Two removable covers meet over the top of a robot's elbow. This part seals both to the housing. Datum: middle of the ridge where their seats meet, x forward along the seats; mm.
- Seats: machined, 124 wide with 10 mm corners. The rear one runs to x −114; the front one slopes down by 18° and runs to x 101.
- The ledge round the opening is 11 wide, but 10.6 at the front.
- Covers: undersides 1.4 above the seats, held off by round lands of 7 mm at the screws, at x −72, −14, 8 and 88, y ±55.5.
- The seam between the covers has a seal of its own.
- Fume, metal dust, some spatter, warm motors. The covers come off for service.
- 100 a year.

The printed covers are not stiff enough to squeeze solid rubber evenly, so I use closed-cell EPDM foam with an adhesive back. A 2 mm sheet pressed into the 1.4 mm gap is squeezed by 30 %, and the lands stop it from being crushed at the screws.

I make it one ring. Two separate gaskets would butt together at the ridge, just where the covers also part, and leave a leak path. The ring is laser-cut flat and laid over the ridge, because foam this thin follows an 18° bend by itself.

It measures 214 by 123 mm outside, 0.5 mm inside the seats' edge all round, and has a window of 193 by 102 mm. That leaves a band 10.5 mm wide, which keeps to the ledge except at the front, where it overhangs by 0.4 mm. Eight holes of 7.2 mm clear the lands. Stuck to the housing, it stays in place when a cover comes off.

CAD program (FreeCAD, mm):

```python
"""Hatch gasket. One ring, stuck over the ridge between the two seats."""

import FreeCAD as App
import Part
from FreeCAD import Vector

FOAM = 2
LAND = 7
LAND_HOLE = LAND + 0.2


def corners(length, width, x=0, y=0):
    return [(x + i * length / 2, y + j * width / 2) for i, j in ((1, 1), (-1, 1), (-1, -1), (1, -1))]


HATCH_WIDTH, HATCH_LEDGE, HATCH_CORNER, HATCH_GAP = 124, 11, 10, 0.5
HATCH_TILT, FRONT_HATCH, REAR_HATCH = 18, 101, 114
FRONT_HATCH_THREADS = corners(80, HATCH_WIDTH - 13, 48)
REAR_HATCH_THREADS = corners(58, HATCH_WIDTH - 13, -43)
HATCH_GASKET = [(REAR_HATCH + FRONT_HATCH - 2 * inset, HATCH_WIDTH - 2 * inset, HATCH_CORNER, (FRONT_HATCH - REAR_HATCH) / 2) for inset in (HATCH_GAP, HATCH_LEDGE)]  # outline and window


def panel(length, width, radius, x=0, y=0):
    box = Part.makeBox(length, width, FOAM, Vector(x - length / 2, y - width / 2, 0))
    upright = [e for e in box.Edges if e.BoundBox.ZLength > FOAM / 2]
    return box.makeFillet(radius, upright)


def gasket(outline, window, spots=()):
    holes = [Part.makeCylinder(LAND_HOLE / 2, FOAM + 2, Vector(x, y, -1)) for x, y in spots]
    return outline.cut([window] + holes)


flat = gasket(*(panel(*size) for size in HATCH_GASKET), FRONT_HATCH_THREADS + REAR_HATCH_THREADS)

# The halves meet in a mitre through the ridge
SIZE = 400
origin, ridge = Vector(0, 0, 0), Vector(0, 1, 0)
halves = []
for tilt, start in ((0, -SIZE), (HATCH_TILT, 0)):
    side = Part.makeBox(SIZE, SIZE, SIZE, Vector(start, -SIZE / 2, -SIZE / 2))
    side = side.rotated(origin, ridge, HATCH_TILT / 2)
    halves.append(flat.rotated(origin, ridge, tilt).common(side))

result = halves[0].fuse(halves[1]).removeSplitter()
Part.show(result)
```
